Close the opening under a robot's foot, so that dust and loose screws stay out of the motor and wiring above. The foot is then bolted down on a flat steel plate, so nothing may stand out below its face.

Datum: the middle of a recess in the foot, 167 × 114 mm with 16 mm corners and 5.5 mm deep. The opening in its floor is 140 × 91 mm. Six M4 threads stand at (±76.5, ±25) and (5, ±51). A rubber gasket, 0.8 mm when squeezed, lies on the floor of the recess, and the screw heads are 2.2 mm high. A motor's tail ends 0.5 mm above that floor. The piece carries no load but the squeeze of the gasket, and it comes off only for service. Yearly need: 1,500.

The recess sets the thickness. Gasket and screw heads take 0.8 + 2.2 = 3 mm of the 5.5, which leaves 2.5. I use 2 mm sheet, so the heads stay 0.5 mm inside the foot's face. A 3 mm sheet would stand them 0.5 mm proud, and the foot would rock.

It has to be flat steel rather than a dished lid, because the motor's tail ends only 1.3 mm above its upper side.

The outline is 166 × 113 mm with 16 mm corners, half a millimetre inside the recess all round. Six 4.5 mm holes take the screws. All of that is one laser cut in S235 with no bend and no machining, and a die would gain little on so plain a piece. Zinc plating protects it where nobody looks.

The model, in OpenSCAD:

```openscad
// Bottom plate.

$fn = 96;

CLEAR_4 = 4.5;
BOTTOM = [166, 113, 16];  // length, width, corner radius
BOTTOM_T = 2;
BOTTOM_SCREWS = [each grid(153, 50), [5, 51], [5, -51]];

eps = 0.5;

function grid(dx, dy) =
    [for (c = [[1, 1], [-1, 1], [-1, -1], [1, -1]]) [c[0] * dx / 2, c[1] * dy / 2]];

module rectangle_rounded(size) {
    offset(r = size[2])
        square([size[0] - 2 * size[2], size[1] - 2 * size[2]], center = true);
}

module lid(size, screws, thick, hole = CLEAR_4) {
    difference() {
        linear_extrude(thick)
            rectangle_rounded(size);
        for (p = screws)
            translate([p[0], p[1], -eps])
                cylinder(d = hole, h = thick + 2 * eps);
    }
}

lid(BOTTOM, BOTTOM_SCREWS, BOTTOM_T);
```
